The motor that bends the robot's wrist drives a toothed belt, and must shift 4 mm either way along it to set the tension. Design what carries it. Datum: the motor's axis in mid-travel, X along the belt, and the milled pad on the forearm. The pad has four M8 threads at X ±72, Y ±42, round a window of 124 x 116. It ends at X -94 and Y ±62; a block stands at X 100.

The motor hangs in the window with its flange, 110 square, level with the pad. It has a pilot of 80 and four M8 screws on a 125 circle, which come from below. An M6 bolt in the block pushes your piece toward -X, 7 above the pad. The belt pulls with up to 1.2 kN. It is dry there, under a cover. Output: 300 a year.

The job is a slide that locks, and a flat plate does it. Four slots, 9 wide and 8 between their end centres, give the ±4 mm; they run along the belt, so the plate can't wander sideways much.

It measures 170 x 116. That leaves 4.5 of metal beyond each slot and, in mid-travel, 9 to the pad's rear end and 15 to the block. The thickness is 10: the M6 bolt's tip, centred 7 up, then meets the edge between 4 and 10, and the motor's M8 screws get 10 of thread.

The outline and slots are laser cut from mild steel. A laser's edge is too rough to centre a motor, so the 80 mm pilot is bored on the mill, where the four threads are cut too. The plate is blackened.

CAD program (build123d, mm):

```python
"""Motor plate."""

import math
from typing import NamedTuple
from build123d import *

METRIC = {3: (0.5, 2.5, 3.4, 6.5), 4: (0.7, 3.3, 4.5, 8), 5: (0.8, 4.2, 5.5, 10), 6: (1, 5, 6.6, 11), 8: (1.25, 6.8, 9, 15), 10: (1.5, 8.5, 11, 18), 12: (1.75, 10.2, 13.5, 20), 16: (2, 14, 17.5, 26), 20: (2.5, 17.5, 22, 33)}


class Holes(NamedTuple):
    """Like holes in one face, whose Z points out of the metal."""
    face: Location
    points: list
    d: float
    depth: float
    through: bool = False
    pitch: float = 0  # tapped
    core: float = 0  # tap drill
    sink: tuple = ()  # counterbore: diameter, depth
    reamed: bool = False

    def places(self, lift=0):
        return [self.face * Pos(x, y, lift) for x, y in self.points]

    def heads(self, *frames, lift=0):
        """Where screw heads bear, on each of these copies of the piece."""
        return [frame * place for frame in frames or [ORIGIN] for place in self.places(lift - (self.sink[1] if self.sink else 0))]


class Groove(NamedTuple):
    """A turned groove, from the free diameter before its mouth to its floor."""
    mouth: float
    floor: float
    z0: float
    z1: float


class ORing(NamedTuple):
    """An O-ring with its middle at z, and its groove."""
    bore: int
    cord: int
    z: float
    groove: Groove


class Motor(NamedTuple):
    """AC servo motor. Its flange lies on z = 0, its shaft points to +z, its sockets to +y."""
    frame: float
    length: float
    flange: float
    pilot: float
    circle: float
    bolt: int
    shaft: float
    reach: float
    key: tuple  # DIN 6885: width, depth in the hub
    end_screw: int
    cap: tuple  # encoder cap: diameter, length
    bearing: tuple  # bore, outside, width
    ring: ORing  # in its flange


def circle_of(d, count, start=0):
    return at_angles(d, [start + k * 360 / count for k in range(count)])


def at_angles(d, angles):
    return [(d / 2 * math.cos(math.radians(a)), d / 2 * math.sin(math.radians(a))) for a in angles]


def grid(xs, ys):
    return [(x, y) for x in xs for y in ys]


def tapped(face, points, m, depth, through=False):
    return Holes(face, points, m, depth, through, *METRIC[m][:2])


def face_ring(bore, z=0, way=1):
    """A cord of 2, squeezed 25 %, in a face at z that looks up (1) or down (-1)."""
    return ORing(bore, 2, z - way * 0.5, Groove(bore + 4.7, bore - 0.7, *sorted((z, z - way * 1.5))))


def up(z):
    return Pos(0, 0, z)


ORIGIN = Location()
ARM_MOTOR = Motor(110, 210, 10, 80, 125, 8, 19, 39.5, (6, 2.8), 6, (60, 45), (25, 52, 15), face_ring(85))  # the motor that the plate carries
ARM_MOTOR_POINTS = circle_of(ARM_MOTOR.circle, 4, 45)
MOTOR_PLATE = (170, 116)
MOTOR_PLATE_THICK = 10
PLATE_POINTS, PLATE_SLOT = grid((-72, 72), (-42, 42)), 8
MOTOR_PLATE_TAPS = tapped(up(MOTOR_PLATE_THICK), ARM_MOTOR_POINTS, 8, MOTOR_PLATE_THICK, True)


def corners(profile):
    """The (radius, z) points of a turned profile, with its chamfers."""
    points, out = [Vector(p[0] / 2, p[1]) for p in profile], []
    for k, p in enumerate(points):
        size = profile[k][2] if len(profile[k]) > 2 else 0
        out += [p + (q - p).normalized() * size for q in (points[k - 1], points[(k + 1) % len(points)])] if size else [p]
    return [(round(p.X, 4), round(p.Y, 4)) for p in out]


def half_section(profile):
    return Face(Wire.make_polygon([(r, 0, z) for r, z in corners(profile)]))


def turned(profile, at=ORIGIN):
    return at * Solid.revolve(half_section(profile), 360, Axis.Z)


def drill(*groups):
    """Cuts these holes in the piece that is being built. A blind thread is drilled three pitches deeper."""
    for g in groups:
        d, depth = (g.core, g.depth + 3 * g.pitch) if g.pitch and not g.through else (g.d, g.depth + 0.2 * g.through)
        mouth, step = g.sink or ((g.d, g.depth) if d != g.d else (d, 0))
        profile = [(0, 0.2), (mouth, 0.2), *([(mouth, -step), (d, -step)] if step else []), (d, -depth), (0, -depth)]
        add([turned(profile, place) for place in g.places()], mode=Mode.SUBTRACT)


with BuildPart() as plate:
    with BuildSketch():
        RectangleRounded(*MOTOR_PLATE, 6)
        Circle(ARM_MOTOR.pilot / 2, mode=Mode.SUBTRACT)
        with Locations(*PLATE_POINTS):
            SlotCenterToCenter(PLATE_SLOT, METRIC[8][2], mode=Mode.SUBTRACT)
    extrude(amount=MOTOR_PLATE_THICK)
    drill(MOTOR_PLATE_TAPS)

result = plate.part
```
